In the nose of a driverless vehicle, about 4 kg of controls need a floor, and the front bumper needs a backing. Datum: vehicle centre on the floor, nose toward -y, mm.

- Chassis walls at x = ±294.5; end wall of the bay at y = -380.
- Two castor brackets reach in at x = ±178 to ±262, forward to y = -570, undersides at z = 100. They rock 13 up and down at the tip.
- Bumper rail against y = -600: M5 at x = ±105 and ±160, z = 37.5.
- Tape sensor hanger against z = 100 from below: M4 at (±56, -578). Its 4 mm lead goes forward at z = 72.
- On top: scanner bracket, M4 at (±30, -574); control rail, M4 at (±162, -465); circuit board, M3, 120 x 74 apart round (-224, -548); speaker, M4, 58 square round (128, -550), sounding downward.
- 200 a year.

One 4 mm steel plate with a single bend gives both faces: a shelf with its top at 104 mm and an apron down to 25 mm in front. The fold also stiffens the shelf's front edge, which the slots would otherwise leave weak.

The brackets rock through the shelf's own level, so it has two slots, 94 mm wide, open toward the bay. They leave 5 mm round each 84 mm bracket and end at y = -575. The strip outside each slot is only 27.5 mm wide, but it is welded to the side wall along its length.

Gear on top screws into threads in the plate, so nobody has to hold a nut underneath. The bumper's screws pass through plain holes from behind. Seven 11 mm holes let the speaker sound toward the floor, and a 14 mm hole takes a grommet for the sensor lead.

CAD program (build123d, mm):

```python
"""Front shelf."""

import math
from build123d import *

HALF_W = 300
SKIN = 1.5
BUMPER_Z = 24
BUMPER_H = 27
BUMPER_SCREWS = (-160, -105, 105, 160)
BUMPER_MID = BUMPER_Z + BUMPER_H / 2
PLATE, PLATE_R = 4, 4
WALL_OUT = HALF_W - SKIN
WALL_IN = WALL_OUT - PLATE
KEEL_Z, BAY, APRON = 25, 380, 600  # ground clearance; outer faces of the bulkheads and of the aprons
CASTOR_X = 220
CASTOR_Y = 520
CASTOR_H = 100
SHELF_Z = CASTOR_H + PLATE
APRON_HOLE_D, APRON_HOLE_Z = 14, 72
PIVOT_Y = -270
BRACKET_X = (CASTOR_X - 42, CASTOR_X + 42)
BRACKET_Y = (-CASTOR_Y - 50, PIVOT_Y + 50)
BRACKET_ROOM = 5
BRACKET_WAY_W = BRACKET_X[1] - BRACKET_X[0] + 2 * BRACKET_ROOM
SCANNER_FOOT_SCREWS = [(-30, -574), (30, -574)]
TAPE_HANGER_SCREWS = [(-56, -578), (56, -578)]
DIN_Y = -465
DIN_SCREW_X = 162
BOARD_AT = (-224, -548)
BOARD_HOLES = [(x, y) for x in (-60, 60) for y in (-37, 37)]
SPEAKER_AT, SPEAKER_SCREWS = (128, -550), [(x, y) for x in (-29, 29) for y in (-29, 29)]
CLEAR = {3: 3.4, 4: 4.5, 5: 5.5, 6: 6.6, 8: 9, 12: 12.2}
SIDES = (1, -1)
UNDER_TOP = (Align.CENTER, Align.CENTER, Align.MAX)


def level(z):
    return Plane.XY.offset(z)


def circle_of(pcd, count=4, first=45):
    return [(pcd / 2 * math.cos(a := math.radians(first + k * 360 / count)), pcd / 2 * math.sin(a)) for k in range(count)]


def shifted(spots, at):
    return [(x + at[0], y + at[1]) for x, y in spots]


def bore(face, spots, d, depth):
    """Plain holes into a face."""
    with Locations(*[face.location * Pos(*spot) for spot in spots]):
        Cylinder(d / 2, depth, align=UNDER_TOP, mode=Mode.SUBTRACT)


def window(face, spots, w, h, r, depth):
    """Rounded openings into a face."""
    with BuildSketch() as opening:
        with Locations(*spots):
            RectangleRounded(w, h, r)
    extrude(face * opening.sketch, -depth, mode=Mode.SUBTRACT)


def outline(corners):
    """A polygon; a third number rounds that corner."""
    with BuildSketch() as shape:
        Polygon(*[c[:2] for c in corners], align=None)
        for x, y, r in (c for c in corners if len(c) == 3):
            fillet(shape.vertices().sort_by_distance((x, y, 0))[0], r)
    face = shape.sketch.face()
    return face if face.normal_at().Z > 0 else -face


def folded(path, t, r):
    """The section of a folded sheet: t thick on the right of the path, with square bends of inside radius r."""
    ways = [(Vector(*b) - Vector(*a)).normalized() for a, b in zip(path, path[1:])]
    right = [Vector(w.Y, -w.X) * t for w in ways]
    near, far = [path[0]], [tuple(Vector(*path[0]) + right[0])[:2]]
    for k, corner in enumerate(path[1:-1]):
        turns_right = ways[k].cross(ways[k + 1]).Z < 0
        near.append((*corner, r + t if turns_right else r))
        far.append((*tuple(Vector(*corner) + right[k] + right[k + 1])[:2], r if turns_right else r + t))
    return outline([*near, path[-1], tuple(Vector(*path[-1]) + right[-1])[:2], *far[::-1]])


def shelf():
    """Carries the electrics; its apron carries the bumper"""
    top, apron = level(SHELF_Z), Plane.XZ.offset(APRON)
    with BuildPart() as part:
        extrude(Plane.YZ * folded([(-APRON, KEEL_Z), (-APRON, SHELF_Z), (-BAY, SHELF_Z)], PLATE, PLATE_R), WALL_IN, both=True)
        bore(top, TAPE_HANGER_SCREWS, 4, PLATE)
        bore(apron, [(x, BUMPER_MID) for x in BUMPER_SCREWS], CLEAR[5], PLATE)
        bore(apron, [(0, APRON_HOLE_Z)], APRON_HOLE_D, PLATE)
    return part.part


top = level(SHELF_Z)
with BuildPart() as part:
    add(shelf())
    window(top, [(s * sum(BRACKET_X) / 2, -BAY) for s in SIDES], BRACKET_WAY_W, 2 * (BRACKET_ROOM - BRACKET_Y[0] - BAY), BRACKET_ROOM, PLATE)  # the front castors rock in these
    bore(top, SCANNER_FOOT_SCREWS + [(s * DIN_SCREW_X, DIN_Y) for s in SIDES], 4, PLATE)
    bore(top, shifted(BOARD_HOLES, BOARD_AT), 3, PLATE)
    bore(top, shifted(SPEAKER_SCREWS, SPEAKER_AT), 4, PLATE)
    bore(top, shifted(circle_of(32, 6) + [(0, 0)], SPEAKER_AT), 11, PLATE)  # sound holes

result = part.part
```
